This part carries a building-brick servo upside down behind a robot's front frame; the servo turns the rear axle plate below it by 30 degrees each way. Measure from the steering axis, x to the robot's left, y backward, z down from the face under the servo's lugs. The lugs have 4.8 mm studs, 1.7 mm long, at x = -20 and 12, y = ±4, and the 24 x 16 mm body hangs through, centred on x = -4. In front, two 2.5 mm ribs at x = ±11.5 hold forks open to the rear, from y = -38 to -27 and z = 0 to 5. On each fork's lower prong a hump at y = -31.5 rises to z = 4.93, and springs what lies in the fork against the upper prong. A cross plate fills z = 2.5 to 5 as far back as y = -33, with M2 screws at x = ±7.3, y = -36.2. The axle plate's top is at z = 8.5; two 4 mm screw heads, 1.6 mm high, circle on it at radius 7. A child's hand presses the servo with 20 N, and the rear wheels answer with 12.7 N, 28 mm behind the axis. Yearly need: 20,000.

The wheels' push, 28 mm behind the axis, would lever the servo's studs out of their sockets. A foot under the plate, 17.5 mm behind the axis and 0.3 mm above the axle plate, meets it first: 12.7 x 28 / 17.5 = 20 N, which then seats the servo more firmly.

The plate is ABS, 2.5 mm thick, with a 24.4 x 16.4 mm window. That window leaves little section for 20 N, so a keel 1.8 mm wide and 5 mm deep runs from the tongue round one side of it to the foot, outside the circling screw heads. Keels 2.5 mm deep stiffen its other edges. Two short keels fill the forks behind the cross plate, so the forks grip a full 5 mm.

The studs enter 5 mm square sockets, and two small crush ribs in each take up the play, so a child can press the servo in. A sole thickens the floor under these sockets by 0.7 mm. Pockets for two M2 nuts leave 1 mm below the nut.

CAD program (CadQuery, mm):

```python
"""Servo plate. The steering axis is its origin, and z points up from the plate's underside, which is z = 2.5 in the brief. It is trapped between the servo's lugs and the axle plate: a push under the rear wheels meets the skid, and presses the servo into its seat."""

import math

import cadquery as cq

WHEEL_D = 43
AXLE_Z = WHEEL_D / 2
STEER_Y = 49  # front axle to steering axis
SCREW_HEAD_D = 4
SCREW_HOLE = 2.2
NUT_AF = 4
NUT_POCKET = 4.1
PLATE_FLOOR = 1
MOTOR_H = 10
PLATE, PLATE_EDGE, DRAFT = 2.5, 0.35, 1
PLAY = 0.1
BITE, HAND_BITE, CRUSH_R = 0.1, 0.05, 0.3  # on each side of a nut, and of what a child presses home; the ribs that yield by it
CAGE_Y = 6.2
LAP_Y = 11
RIB_X = 11.5
FORK_Y = 22
CROSS_Z = (32.5, 51)  # undersides of the two cross plates
SHOULDER_Y = 16
TONGUE_SCREW = (7.3, 12.8)
TONGUE_X, TONGUE_Y = 14.5, 23
KEEL_X, KEEL_T, KEEL_H, SOLE_T = -4, 1.8, 5, 0.7  # ribs under the servo plate, and the sole that thickens the floor of its sockets
SKID_Y, SKID_W, SKID_L, SKID_GAP = 17.5, 5.6, 3, 0.3  # the servo plate's foot over the axle plate, behind the steering axis
DECK_Z = CROSS_Z[0] + 2 * PLATE  # top of the servo plate
DECK_L, DECK_W = 43.6, 22
AXLE_PLATE_Z = AXLE_Z + MOTOR_H / 2  # underside
GRID = 8
STUD_D = 4.8
STUD_H = 1.7
SERVO_BODY_L = 24
SERVO_W = 16
SERVO_OFFSET = -4  # case centre from the output's axis
STUD_SOCKET = STUD_D + 2 * PLAY
SERVO_WINDOW = (SERVO_BODY_L + 0.4, SERVO_W + 0.4)
STUDS = [(SERVO_OFFSET + i * 2 * GRID, j * GRID / 2) for i in (-1, 1) for j in (-1, 1)]
HORN_SCREW_X = 7


def outline(corners):
    """A closed outline through corners (x, y, radius)."""
    points = [(x, y) for x, y, _ in reversed(corners)]
    sketch = cq.Sketch().polygon(points + points[:1])
    for x, y, radius in corners:
        if radius:
            sketch = sketch.reset().vertices(cq.selectors.NearestToPointSelector((x, y, 0))).fillet(radius)
    return sketch.reset()


def both_sides(half):
    """The corners of the +x half, followed by their mirror image."""
    return half + [(-x, y, radius) for x, y, radius in reversed(half)]


def crush_rib(length):
    """A thin upright rib that yields to what is pressed past it on either side in x; its upper end is the lead-in."""
    return (
        cq.Workplane("XZ")
        .polyline([(-2 * CRUSH_R, 0), (2 * CRUSH_R, 0), (2 * CRUSH_R, length - 1), (0, length), (-2 * CRUSH_R, length - 1)])
        .close()
        .extrude(2 * CRUSH_R, both=True)
        .intersect(cq.Workplane("XY").circle(CRUSH_R).extrude(length))
    )


def nut_pocket(depth):
    """The room of an M2 nut's pocket, from its floor up, with flats toward y. Three crush ribs keep the nut in it."""
    mouth = NUT_POCKET + 2 * depth * math.tan(math.radians(DRAFT / 2))
    across_corners = 1 / math.cos(math.radians(30))  # of a hexagon, per width across flats
    pocket = (
        cq.Workplane("XY")
        .polygon(6, NUT_POCKET * across_corners)
        .workplane(offset=depth)
        .polygon(6, mouth * across_corners)
        .loft(ruled=True)
    )
    rib = crush_rib(PLATE - PLATE_FLOOR - PLAY).translate((NUT_AF / 2 - BITE + CRUSH_R, 0, 0))
    for angle in (90, 210, 330):
        pocket = pocket.cut(rib.rotate((0, 0, 0), (0, 0, 1), angle))
    return pocket


left, right, side = SERVO_OFFSET - DECK_L / 2, SERVO_OFFSET + DECK_L / 2, DECK_W / 2
neck, heel, drop = RIB_X - PLATE / 2 - PLAY, SKID_Y + SKID_L / 2 + 1, DECK_Z - AXLE_PLATE_Z - 2 * PLATE - SKID_GAP
shoulder, fork = SHOULDER_Y + 0.3 - STEER_Y, FORK_Y - STEER_Y
near, sill = SERVO_OFFSET - (SERVO_WINDOW[0] + KEEL_T) / 2 - 0.2, (SERVO_WINDOW[1] + KEEL_T) / 2 + 0.2  # keels beside the window
far = HORN_SCREW_X + (SCREW_HEAD_D + KEEL_T) / 2 + 0.5  # the deep keel passes outside the screw heads that circle on the axle plate
tongue = [(neck, TONGUE_Y - STEER_Y, 2), (TONGUE_X, TONGUE_Y - STEER_Y, 2), (TONGUE_X, LAP_Y - STEER_Y, 0.8), (neck, LAP_Y - STEER_Y, 0), (neck, CAGE_Y - STEER_Y, 1)]
tail = [(left + GRID / 2, side, 3), (-SKID_W, heel, 3), (SKID_W, heel, 3), (right, side, 3)]
corners = [(left, -side, 2.5), (left, side, 2.5), *tail, (right, -side, 2.5)]
corners += [(neck, -side - GRID, 5), *both_sides(tongue), (-neck, -side, 3)]  # the wider root carries the load past the window
deep = [[(KEEL_X + GRID, shoulder + 1), (far, -side - GRID / 2), (far, sill), (0, SKID_Y), (KEEL_X, sill), (far, sill)]]
low = [[(KEEL_X, shoulder + 1), (KEEL_X, -sill), (far, -sill)], [(near, GRID / 2 - sill), (near, sill), (KEEL_X, sill)]]
low += [[(s * RIB_X, shoulder + KEEL_T / 2), (s * RIB_X, fork - KEEL_T / 2)] for s in (-1, 1)]  # for the forks' humps

plate = (
    cq.Workplane("XY")
    .placeSketch(outline(corners))
    .extrude(PLATE)
    .cut(cq.Workplane("XY", origin=(SERVO_OFFSET, 0, 0)).rect(*SERVO_WINDOW).extrude(PLATE))
)
rims = plate.faces(">Z").edges().vals() + plate.faces("<Z").val().outerWire().Edges()
plate = plate.newObject(rims).fillet(PLATE_EDGE)

sole = (
    cq.Workplane("XY")
    .placeSketch(cq.Sketch().rect(GRID - 1, SERVO_W).vertices().fillet(0.8).reset())
    .extrude(-SOLE_T, taper=30)
)
for s in (-1, 1):
    plate = plate.union(sole.translate((SERVO_OFFSET + s * 2 * GRID, 0, 0)))

for keels, width, height in ((deep, KEEL_T, KEEL_H), (low, KEEL_T - 0.2, PLATE)):
    for (x0, y0), (x1, y1) in [leg for keel in keels for leg in zip(keel, keel[1:])]:
        length, angle = math.hypot(x1 - x0, y1 - y0), math.degrees(math.atan2(y1 - y0, x1 - x0))
        plate = plate.union(
            cq.Workplane("XY", origin=((x0 + x1) / 2, (y0 + y1) / 2, 0))
            .slot2D(length + width, width, angle)
            .extrude(-height, taper=DRAFT)
        )

plate = plate.union(cq.Workplane("XY", origin=(0, SKID_Y, 0)).slot2D(SKID_W, SKID_L).extrude(-drop, taper=DRAFT))

plate = plate.cut(
    cq.Workplane("XY", origin=(0, 0, PLATE))
    .pushPoints(STUDS)
    .rect(STUD_SOCKET, STUD_SOCKET)
    .extrude(-STUD_H - PLAY)
    .edges("|Z")
    .fillet(0.9)
)  # sockets for 4.8 brick studs
stud_rib = crush_rib(STUD_H - 0.3).translate((STUD_D / 2 - HAND_BITE + CRUSH_R, 0, 0))
for x, y in STUDS:  # two ribs a socket: those in front grip along y, those behind along x
    start_angle = 0 if y > 0 else 90
    for angle in (start_angle, start_angle + 180):
        plate = plate.union(stud_rib.rotate((0, 0, 0), (0, 0, 1), angle).translate((x, y, PLATE - STUD_H - PLAY)))

screws = [(s * TONGUE_SCREW[0], TONGUE_SCREW[1] - STEER_Y) for s in (-1, 1)]
pocket = nut_pocket(PLATE).rotate((0, 0, 0), (0, 0, 1), 30)
for x, y in screws:
    plate = plate.cut(pocket.translate((x, y, PLATE_FLOOR)))
plate = plate.copyWorkplane(cq.Workplane("XY", origin=(0, 0, PLATE))).pushPoints(screws).hole(SCREW_HOLE)

result = plate
```
